- Hangs a glider's emergency weight on a release pin, in sea water for a month at a time.
- Datum: the weight's flat top. Below it the weight has an M6 thread 14 mm deep.
- Pin: stainless, 6 mm, lying across with its axis 26 mm up. Its tip stops 4.5 mm from the stem's axis, and a solenoid draws it back 4 mm.
- The weight is loaded by hand from below, and must latch by itself.
- The stem passes through a 15.8 mm bore and a spring 17.6 mm inside; the bore's block ends 40 mm up.
- Load: weight and spring pull with 27 N in water, 30 N in air.
- The pin must always slide out from under it.
- Make 20 a year.

Corrosion between stem and pin would be fatal, because a stuck pin means a lost glider. Acetal cannot rust or gall onto stainless, and the load allows it: the pin holds the head on one side, about 6 mm off the axis, so 30 N puts up to 21 MPa on the 4.6 mm undercut behind the thread, a third of acetal's strength.

The neck is 8 mm, so the pin's tip clears it by 0.5 mm. At 29 mm, just where the pin's upper side lies, the neck steps out to a 15 mm head with a flat underside. The pin holds 3 mm of that step, and after its 4 mm stroke it is 1 mm clear. The head also passes the bore with 0.4 mm all round.

Above a 1.5 mm rim the head tapers to 5 mm. The point enters inside the pin's tip, and the cone pushes the pin aside as the weight goes in. It ends 38 mm up, inside the block.

It is turned from rod: the thread first, close to the collet, the point last.

The part in OpenSCAD (millimetres):

```openscad
// Weight stem. Screwed into the weight, M6. Its pointed head pushes the pin aside as it is loaded, and, being plastic, cannot gall or corrode onto it.

$fn = 96;

WEIGHT_TOP = -52;
STEM_D = 8;
STEM_THREAD = 12;
HEAD_D = 15;
HEAD_TIP_D = 5;
HEAD_H = 9;
LATCH_Y = -26;
LATCH_D = 6;

WEIGHT_NECK = LATCH_Y + LATCH_D / 2 - WEIGHT_TOP;
STEM_SECTION = [
    [0, -STEM_THREAD],
    [3 - 0.7, -STEM_THREAD],
    [3, -STEM_THREAD + 0.7],
    [3, -2],
    [2.3, -2],
    [2.3, 0],
    [STEM_D / 2, 0],
    [STEM_D / 2, WEIGHT_NECK],
    [HEAD_D / 2, WEIGHT_NECK],
    [HEAD_D / 2, WEIGHT_NECK + 1.5],
    [HEAD_TIP_D / 2, WEIGHT_NECK + HEAD_H],
    [0, WEIGHT_NECK + HEAD_H]
];

module stem() {
    rotate_extrude()
        polygon(STEM_SECTION);
}

stem();
```
